- The springy link between an actuator arm and one read-write head in a hard drive; 8,000,000 a year.
- Datum: the hole near the arm's end, and the arm's face. The disk is 0.765 mm above that face.
- A plate 4.6 mm square clamps the root, with a 2.0 mm collar through the hole.
- A stiff beam is welded underneath from 4.4 mm outward. Its dimple presses behind the slider, 9.0 mm out.
- Slider: 0.85 × 0.7 × 0.23 mm, glued on. Parked, it hangs 0.18 mm off the disk's level.
- Spring force at the slider: 25 mN, rising to 33 mN when lifted.
- The slider must tilt at 0.5 µN m per degree or less in pitch.
- The plant can't etch metal.

One part has to be a firm root, a spring and a nearly free joint. I make root and spring from one strip of spring-hard 301, 0.05 mm thick, pierced and bent in a progressive die, and the joint from thinner foil.

The spring is two legs 0.5 mm wide beside a window that starts 2.8 mm out. At 33 mN the moment there is 0.033 × 6.2 = 0.20 N mm, or about 490 MPa, which hard 301 bears. The strip climbs 0.285 mm through this hinge at a gentle 15°, and that sets the slider's parked height.

That is its shape under load, which the model shows because the neighbours must fit it; a strip bent to it would not press at all. The legs are 1.5 mm long, their middle is 5.45 mm from the slider, and their EI is 2.01 N mm². At 33 mN they give way by 0.033 × 5.45 × 1.5 / 2.01 = 0.134 rad, or about 8°. So the die leaves the first bend at 15° and opens the second to 7°, measured after springback. The second bend is 5.34 mm from the slider, which then stands 5.34 × sin 8° = 0.74 mm past its parked height when free; 33 mN takes 0.134 × 5.45 = 0.73 mm back. The strip between plate and window gives a little too, so the die is trimmed at tryout until a gauge reads 33 mN at the parked height.

Round the slider a slot frees a tongue, held by two outriggers 0.2 mm wide and 2.2 mm long. At the strip's 0.05 mm they would give 6.4 µN m per degree. At 0.02 mm they give 2EI/L = 0.4, within the limit.

Stiffness goes with the cube of thickness, so the limit is passed at 0.0214 mm, and no grinding wheel holds 1.4 µm in two short pockets in foil. So the 0.05 mm leaf ends at 7.9 mm, where the outriggers begin. A separate gimbal of rolled 0.02 mm hard 301, with the slot and the outriggers, is welded on its upper face from 5.5 mm outward. It is bought in ready etched, from foil ordered to ±0.001 mm.

The gimbal takes 0.02 mm of the height below the slider, which is why the hinge climbs 0.285 mm and not 0.305. The tongue's underside then lies 0.03 mm nearer the disk than that of a single strip, and the beam's weld 0.02 mm further from it. I ask the beam's designer to cut the step that clears the tongue from 0.07 to 0.02 mm, so that the dimple reaches the tongue at its present height: one 0.05 mm taller would be too deep a draw for hard 301. The tab that parks the beam on the ramp must then drop 0.03 mm more, to stay at its level.

The part in CadQuery (millimetres):

```python
"""Flexure. Root, spring hinge and welded-on gimbal, as they sit when parked. Its tongue lies on the dimple; two thin outriggers give 0.4 uN m a degree in pitch, 1 in roll."""

from math import cos, radians, sin, tan
import cadquery as cq

DISK_T = 1.27
DISK_PITCH = 3.8
SPACER_T = DISK_PITCH - DISK_T
ARM_T = 1.0
LEAF_T, LEAF_R, LEAF_HOLE, SLIDER, SLIDER_X, LIFT = 0.05, 0.6, 2.05, (0.85, 0.7, 0.23), 9, 0.18
GIMBAL_T, GIMBAL_X = 0.02, 5.5  # a separate foil, welded on the leaf from there outward
LEAF_RISE = (SPACER_T - ARM_T) / 2 - LIFT - SLIDER[2] - LEAF_T - GIMBAL_T
LEAF_PLAN = [(-2.3, 2.3), (4.6, 2.3), (7.4, 0.75), (10.4, 0.75)]
LEAF_WINDOW = [(2.8, 1.8), (4.3, 1.8)]
OUTRIGGER_X, OUTRIGGER_Y = (SLIDER_X - 1.1, SLIDER_X + 1.1), 0.55  # the leaf ends where they begin
GIMBAL_SLOT = [(8.4, 0.4), (OUTRIGGER_X[1], 0.4), (OUTRIGGER_X[1], OUTRIGGER_Y), (OUTRIGGER_X[0], OUTRIGGER_Y)]
JOG_X, JOG_ANGLE = 2.6, radians(15)  # both bends under load; free, the die leaves the first at 15 degrees and the second at 7


def both_sides(half):
    """A whole outline from its +y half."""
    return [*[(x, -y) for x, y in half], *reversed(half)]


def prism(half):
    """The outline drawn through the full height of the leaf."""
    return cq.Workplane("XY", origin=(0, 0, -1)).polyline(both_sides(half)).close().extrude(2)


# Leaf and gimbal seen from above
plan = (
    prism(LEAF_PLAN)
    .edges("|Z and (not >X)").fillet(1)
    .edges("|Z and >X").fillet(0.2)
    .cut(prism(LEAF_WINDOW).edges("|Z").fillet(0.1))
    .cut(prism(GIMBAL_SLOT))
    .cut(cq.Workplane("XY", origin=(0, 0, -1)).circle(LEAF_HOLE / 2).extrude(2))
)

# The bent strip, with the gimbal on it, seen from the side: each bend has LEAF_R inside and LEAF_R + LEAF_T outside
x0, x1 = LEAF_PLAN[0][0], LEAF_PLAN[-1][0]
setback = (LEAF_R + LEAF_T / 2) * tan(JOG_ANGLE / 2)
bend_0 = JOG_X - setback
bend_1 = JOG_X + LEAF_RISE / tan(JOG_ANGLE) + setback
outer = LEAF_R + LEAF_T
s, c = sin(JOG_ANGLE), cos(JOG_ANGLE)

strip = (
    cq.Workplane("XZ")
    .moveTo(x0, 0)
    .lineTo(bend_0, 0)
    .tangentArcPoint((bend_0 + outer * s, outer * (1 - c)), relative=False)
    .lineTo(bend_1 - LEAF_R * s, LEAF_RISE - LEAF_R * (1 - c))
    .tangentArcPoint((bend_1, LEAF_RISE), relative=False)
    .lineTo(OUTRIGGER_X[0], LEAF_RISE)
    .lineTo(OUTRIGGER_X[0], LEAF_RISE + LEAF_T)
    .lineTo(x1, LEAF_RISE + LEAF_T)
    .lineTo(x1, LEAF_RISE + LEAF_T + GIMBAL_T)
    .lineTo(GIMBAL_X, LEAF_RISE + LEAF_T + GIMBAL_T)
    .lineTo(GIMBAL_X, LEAF_RISE + LEAF_T)
    .lineTo(bend_1, LEAF_RISE + LEAF_T)
    .tangentArcPoint((bend_1 - outer * s, LEAF_RISE + LEAF_T - outer * (1 - c)), relative=False)
    .lineTo(bend_0 + LEAF_R * s, LEAF_T + LEAF_R * (1 - c))
    .tangentArcPoint((bend_0, LEAF_T), relative=False)
    .lineTo(x0, LEAF_T)
    .close()
    .extrude(5, both=True)
)

result = strip.intersect(plan)
```
